A tile saw's head swings on a 25 mm shaft that is held in a cast steel column and a 6 mm steel plate, the ear. This piece ties the ear to the column. Heights are from the shaft's axis.

- The column's head is 58 mm wide and 40 mm thick, with its top at +23 mm.
- The ear stands parallel to it, 83 mm from the column's inner face.
- A flat 3 mm cheek plate, with its top edge also at +23 mm, joins the two on the rear side. The top and the front side are open.
- The shaft runs through the space between and must stay free.
- The head's weight presses the ear down with about 400 N.
- Tiles pass below: nothing may hang lower than -84 mm.
- Spray and slurry reach it from all sides.

The need is 3,000 a year.

The piece has to close two sides of a box, so an angle with a single bend is enough. It is 3 mm mild steel, laser-cut, bent to a 3 mm inside radius, welded to column, ear and cheek, and powder coated.

The top lies on the column and over the edge of the cheek, and spans the full 123 mm from the ear to the column's outer face. The front leg hangs to -79 mm over the column and rises to -21 mm at the ear. That follows the load: the bending moment is zero at the ear and greatest at the column, 400 N x 83 mm = 33 N·m. There the leg is about 100 mm deep, and even alone it sees only 33,000 / (3 x 100² / 6) = 7 MPa.

Two slots of 11 x 5 mm, 36 mm below the axis, take plug welds into the column. Three slots of 16 x 4 mm lie at axis height.

The model, in CadQuery:

```python
"""Column cap."""

import cadquery as cq

TUBE = 40
COLUMN_W = 58
COLUMN_TOP = 23
CAP_T = 3
CAP_L = 123
CAP_DEEP = 79
CAP_SHALLOW = 21

half, top = COLUMN_W / 2 + CAP_T, COLUMN_TOP + CAP_T

# The bent strip
cap = (
    cq.Workplane("XY")
    .polyline([
        (-half, top),
        (-half, COLUMN_TOP),
        (half - CAP_T, COLUMN_TOP),
        (half - CAP_T, -CAP_DEEP),
        (half, -CAP_DEEP),
        (half, top),
    ])
    .close()
    .extrude(CAP_L)
)
inner_corner = (half - CAP_T, COLUMN_TOP, CAP_L / 2)
outer_corner = (half, top, CAP_L / 2)
cap = cap.edges(cq.selectors.NearestToPointSelector(inner_corner)).fillet(CAP_T)
cap = cap.edges(cq.selectors.NearestToPointSelector(outer_corner)).fillet(2 * CAP_T)

# A side of the cap, from the ear to the column's outer face
side = (
    cq.Workplane("ZY")
    .polyline([
        (0, 2 * top),
        (0, -CAP_SHALLOW),
        (CAP_L - TUBE + 3, -CAP_DEEP),
        (CAP_L, -CAP_DEEP),
        (CAP_L, 2 * top),
    ])
    .close()
    .extrude(COLUMN_W, both=True)
)
slots = (
    cq.Workplane("ZY")
    .center(CAP_L / 2 - 2, 0)
    .rarray(40, 1, 3, 1)
    .slot2D(16, 4)
    .extrude(COLUMN_W, both=True)
)
plug_welds = (
    cq.Workplane("ZY")
    .center(CAP_L - TUBE / 2, -36)
    .rarray(20, 1, 2, 1)
    .slot2D(11, 5, 90)
    .extrude(COLUMN_W, both=True)
)

result = cap.intersect(side).cut(slots).cut(plug_welds)
```
